In a small drone's geared drive, this shaft carries the wheel that turns the propeller. Heights are from the outer face of the lower bush.

- Runs in two oil-filled bronze bushes, bore 2.02 and 3 long; the upper one's outer face is at 10.6.
- It is passed up through both bushes, and the plastic wheel is then pressed on from above.
- The wheel's blind bore is 2.0 wide from 10.75 to 12.5, then 1.71 up to its end at 17.9.
- With the wheel pressed fully home, 0.15 of end play must remain at either bush.
- The propeller pulls the wheel upward with up to 0.8 N and loads it with up to 8.6 N mm, at about 7,000 rpm.
- Dust and dry air; no oiling in service.
- 400,000 a year.

Lift tries to draw the shaft up out of its bushes, so it needs a shoulder underneath. At 400,000 a year a head formed cold from wire is quicker than turning and wastes no steel. The head is 3.4 across and 1 high, and it spreads 0.8 N over about 5 mm² of bush.

I choose boron bolt steel because it forms soft and then hardens. The journal is ground to 1.98, which gives 0.04 of running play in the bushes.

Above the journal the shaft necks down to 1.75. A knurl rolled on the neck can then grip the wheel and still pass through both bushes at assembly. The wheel drives the propeller directly, and even the full torque would put only 8 MPa of shear in the neck. The tip is bevelled to find the bore.

The length from the head's upper face to the tip, 18.05, sets the end play. The wheel's bore bottoms on the shaft's tip at 17.9, and the head's face then lies 0.15 below the lower bush, with no gauge needed.

The part in FreeCAD (millimetres):

```python
"""Rotor shaft. z is measured from the ground under the drone; the lower bush's outer face lies at z = 24.6."""

import FreeCAD as App
import Part
from FreeCAD import Vector

TOWER_BOTTOM = 25
BUSH_PROUD = 0.4
SHAFT_D, SHAFT_HEAD_D, SHAFT_HEAD_H, SHAFT_TOP = 2, 3.4, 1, 42.5
NECK_D = 1.75
NECK_Z = 36.4
END_PLAY = 0.15  # at either bush, once the gear's bore has bottomed on the shaft's end
SHAFT_SEAT = TOWER_BOTTOM - BUSH_PROUD - END_PLAY


def shaft_profile(stock=0.0):
    """Half section of the rotor shaft, as (radius, z); stock is left on the journal for grinding. The knurl is left out"""
    r, neck, head = SHAFT_D / 2 - 0.01 + stock, NECK_D / 2, SHAFT_HEAD_D / 2
    return [(0, SHAFT_SEAT - SHAFT_HEAD_H), (head - 0.25, SHAFT_SEAT - SHAFT_HEAD_H), (head, SHAFT_SEAT - SHAFT_HEAD_H + 0.25),
            (head, SHAFT_SEAT), (r, SHAFT_SEAT), (r, NECK_Z), (neck, NECK_Z + 0.5), (neck, SHAFT_TOP - 0.4), (neck - 0.2, SHAFT_TOP), (0, SHAFT_TOP)]


points = [Vector(r, 0, z) for r, z in shaft_profile()]
profile = Part.Face(Part.makePolygon(points + points[:1]))
shaft = profile.revolve(Vector(0, 0, 0), Vector(0, 0, 1), 360)

result = shaft
Part.show(result)
```
